This is the outer wall of a small silencer that hangs under a cabinet roof and blows cold air into a hose. It joins two aluminium end pieces and encloses a foam lining.

Measured from its lower end:
- Each end piece has a plug 34.58 mm across and 9 mm long, with a flat flange behind it. The two flanges face each other 80 mm apart.
- The foam, 34 mm across and 62 mm long, fills the room between the plugs.

The ends must stay in without further parts when someone tugs at the hose, say 200 N. Inside pressure is slight; the air is down to −16 °C, so the outside sweats. Stay within 42 mm across, to leave the cabinet's air a way up past it. 1,500 a year.

Stock aluminium tube, 38 mm outside with a 2 mm wall, needs almost no work: face it to 80 mm and bore both ends. The 34 mm bore is left as drawn, since only foam touches it.

The ends are bored to 34.5, a press of 0.08 mm on the plugs. If the plug did not give at all, the wall would see 69,000 x 0.08/34.5 = 160 MPa, safe for 6061-T6. That grips with roughly 2 kN at a friction of 0.15, ten times the tug.

The bores are 10 mm deep for a 9 mm plug, so the flange always closes on the tube's end and fixes the length. Small chamfers of 0.3 mm lead the plugs in. Aluminium does not rust where it sweats.

The part in CadQuery (millimetres):

```python
"""Muffler shell."""

import cadquery as cq

EDGE = 0.3
TUBE_WALL, SOCKET_L = 2, 10
MUFFLER_D = 38
MUFFLER_L = 86
END_D = 34.5
END_FLANGE = 3
LINING_D = MUFFLER_D - 2 * TUBE_WALL
SHELL_L = MUFFLER_L - 2 * END_FLANGE


shell = (
    cq.Workplane("XY")
    .circle(MUFFLER_D / 2)
    .circle(LINING_D / 2)
    .extrude(SHELL_L)
    .faces("<Z").workplane().hole(END_D, SOCKET_L)
    .faces(">Z").workplane().hole(END_D, SOCKET_L)
    .faces("<Z or >Z").edges().chamfer(EDGE)
)

result = shell
```
